- Guides a falling 12 mm rod (11.96 mm plated) upright over a 95 mm glass plate. Datum: rod axis and base top.
- Base: two M8 screws from below, 64 and 82 mm behind the axis, entering 12 mm. Its tail is 50 mm wide and ends at 98 mm.
- A collar on the rod, 24 mm across and 16 high, stops at heights 157 (its underside) and 246 (its top). A knob sticks out to its left.
- Scale plate, 33 × 123 × 1.5 mm, from height 145, its back 14 mm in front of the axis. Four M3 × 8 screws at ±13 mm, heights 149 and 264.
- Nothing in front below 141.
- An M5 knob with a 15 mm shank locks the rod from the right, pushing up to 400 N; its shoulder must not seat.
- Loads: 200 N down on top, 7 mm in front of the axis.
- Guide friction below 0.01 N.
- 2,000 a year, no dies.

The two stops and the two guides can be the same features: a lug below the collar, 12 mm thick, and one above, 22 mm thick. Their outer ends are 123 mm apart, which keeps side forces and friction low. Both 12 H7 bores are reamed in one pass, so they line up.

Grey iron, sand cast on its side, gives the outline and the gap without a core. Foot, lug fronts and gap are milled from 2.5 mm of stock; all but the bores and threads is painted.

The stem stands 54 mm behind the axis, clear of the glass by 6.5 mm. Its slimmest section, about 25 × 30 mm, sees 200 N × 73 mm, or roughly 5 MPa. A 38 mm radius leads it into the head.

The lower lug is about 16 mm from axis to side. That gives the M5 lock 10 mm of thread and leaves its shoulder nearly 5 mm clear. The M3 holes are threaded 7.5 mm deep, the M8 holes 15 mm.

The model, in CadQuery:

```python
"""Column. Its origin is on the rod's axis at the base's underside, so z is 17 mm more than a height above the base top."""

from math import radians, tan
import cadquery as cq

DRAFT, CAST_R = 1.5, 3
STOCK = 2.5  # on the faces that are machined
BASE_T = 17
BOLT_YS = (64, 82)  # two M8 screws from below
BOLT_D = 8
BOLT_PITCH = 1.25
BOLT_THREAD = 15
FOOT_W, NECK_W, NECK_Z = 38, 29, 145
FOOT_FRONT, FOOT_BACK, THROAT_R = 54, 93, 38  # side outline
SPINE_BACK, SPINE_BULGE, CROWN_R = 38, 76, 20  # side outline
HEAD_BOTTOM, HEAD_TOP = 162, 285  # behind the plate and level with its ends
LUG_W, LUG_FRONT, LUG_FLARE = 33, -14, (-4, 20)  # the lugs widen toward the plate
GAP_BOTTOM, GAP_TOP, GAP_BACK, GAP_R = 174, 263, 17, 2  # room for the collar between the lugs
GUIDE_D = 12  # H7, bare and oiled
LOCK_Z = 168  # the right knob locks the rod in the lower lug
PLATE_H = 123
SCREW_DX, SCREW_DZ = 26, 115
SCREW_D = 3
SCREW_PITCH = 0.5
PLATE_THREAD = 7.5
KNOB_THREAD = 5
CHAMFER = 0.5
PLATE_Z = HEAD_BOTTOM + PLATE_H / 2
PLATE_SCREWS = [(i * SCREW_DX / 2, PLATE_Z + k * SCREW_DZ / 2) for k in (-1, 1) for i in (-1, 1)]


def drill_point(d):
    """Length of a 118 degree drill's point."""
    return d / 2 / tan(radians(59))


def drilled(d, depth):
    """A blind hole from z = 0 down, with the drill's point."""
    return (
        cq.Workplane("XZ")
        .polyline([(0, 0), (0, -depth - drill_point(d)), (d / 2, -depth), (d / 2, 0)])
        .close()
        .revolve(360, (0, 0, 0), (0, 1, 0))
    )


def tapped(d, pitch, depth):
    """A blind thread from z = 0 down; the tap drill goes three pitches deeper."""
    thread = cq.Workplane("XY").circle(d / 2).extrude(-depth)
    return drilled(d - pitch, depth + 3 * pitch).union(thread)


def column_casting():
    """Parted on its middle plane, with stock on the foot and the lug fronts.

    The gap is left solid here; the real casting has it, smaller by STOCK at its back, top and bottom.
    """
    foot, front = BASE_T - STOCK, LUG_FRONT - STOCK
    side = (
        cq.Workplane("XY")
        .moveTo(FOOT_FRONT, foot)
        .lineTo(FOOT_BACK, foot)
        .threePointArc((SPINE_BULGE, NECK_Z), (SPINE_BACK, HEAD_TOP))
        .lineTo(front, HEAD_TOP)
        .lineTo(front, HEAD_BOTTOM)
        .lineTo(FOOT_FRONT, HEAD_BOTTOM)
        .close()
        .val()
    )
    for corner, radius in (((FOOT_FRONT, HEAD_BOTTOM, 0), THROAT_R), ((SPINE_BACK, HEAD_TOP, 0), CROWN_R)):
        vertices = cq.Workplane(obj=side).vertices(cq.selectors.NearestToPointSelector(corner)).vals()
        side = side.fillet2D(radius, vertices)

    # the draft runs from the parting plane to just outside the foot
    depth = FOOT_W / 2 + 1
    drafted = side.offset2D(-depth * tan(radians(DRAFT)), "intersection")[0]
    body = cq.Solid.makeLoft([
        side.moved(cq.Plane.named("YZ").location),
        drafted.moved(cq.Plane.named("YZ", (depth, 0, 0)).location),
    ])

    width = (
        cq.Workplane("XZ")
        .polyline([(0, foot), (FOOT_W / 2, foot), (NECK_W / 2, NECK_Z), (NECK_W / 2, HEAD_TOP), (0, HEAD_TOP)])
        .close()
        .extrude(FOOT_BACK + STOCK, both=True)
    )
    lugs = (
        cq.Workplane("XY")
        .polyline([(0, front), (LUG_W / 2, front), (LUG_W / 2, LUG_FLARE[0]), (NECK_W / 2, LUG_FLARE[1]),
                   (0, LUG_FLARE[1])])
        .close()
        .extrude(HEAD_TOP)
    )
    half = cq.Workplane(obj=body).intersect(width.union(lugs))

    flank = [face for face in half.faces().vals() if face.normalAt().x > 0.9]
    outline = [edge for edge in half.edges().vals()
               if sum(any(edge.isSame(other) for other in face.Edges()) for face in flank) == 1]
    as_cast = [edge for edge in outline if edge.Center().z > BASE_T and edge.Center().y > LUG_FRONT]
    return half.newObject(as_cast).fillet(CAST_R).mirror("YZ", union=True)


machined = (
    cq.Workplane("XY")
    .box(2 * FOOT_W, 2 * FOOT_BACK, HEAD_TOP, centered=(True, False, False))
    .translate((0, LUG_FRONT, BASE_T))
)
gap = (
    cq.Workplane("XY")
    .box(2 * LUG_W, 2 * LUG_W, GAP_TOP - GAP_BOTTOM, centered=(True, False, False))
    .edges("|X")
    .fillet(GAP_R)
    .translate((0, GAP_BACK - 2 * LUG_W, GAP_BOTTOM))
)
lock = cq.Workplane("YZ", origin=(0, 0, LOCK_Z)).circle(KNOB_THREAD / 2).extrude(LUG_W)

plate_hole = tapped(SCREW_D, SCREW_PITCH, PLATE_THREAD).val()
plate_holes = (
    cq.Workplane("XZ", origin=(0, LUG_FRONT, 0))
    .pushPoints(PLATE_SCREWS)
    .eachpoint(lambda loc: plate_hole.moved(loc), True)
)
bolt_hole = tapped(BOLT_D, BOLT_PITCH, BOLT_THREAD).val()
bolt_holes = (
    cq.Workplane("YX", origin=(0, 0, BASE_T))
    .pushPoints([(y, 0) for y in BOLT_YS])
    .eachpoint(lambda loc: bolt_hole.moved(loc), True)
)

column = (
    column_casting()
    .intersect(machined)
    .cut(gap)
    .copyWorkplane(cq.Workplane("XY", origin=(0, 0, HEAD_TOP)))
    .pushPoints([(0, 0)])
    .cskHole(GUIDE_D, GUIDE_D + 2 * CHAMFER, 90)
    .cut(lock)
    .cut(plate_holes)
    .cut(bolt_holes)
)

result = column
```
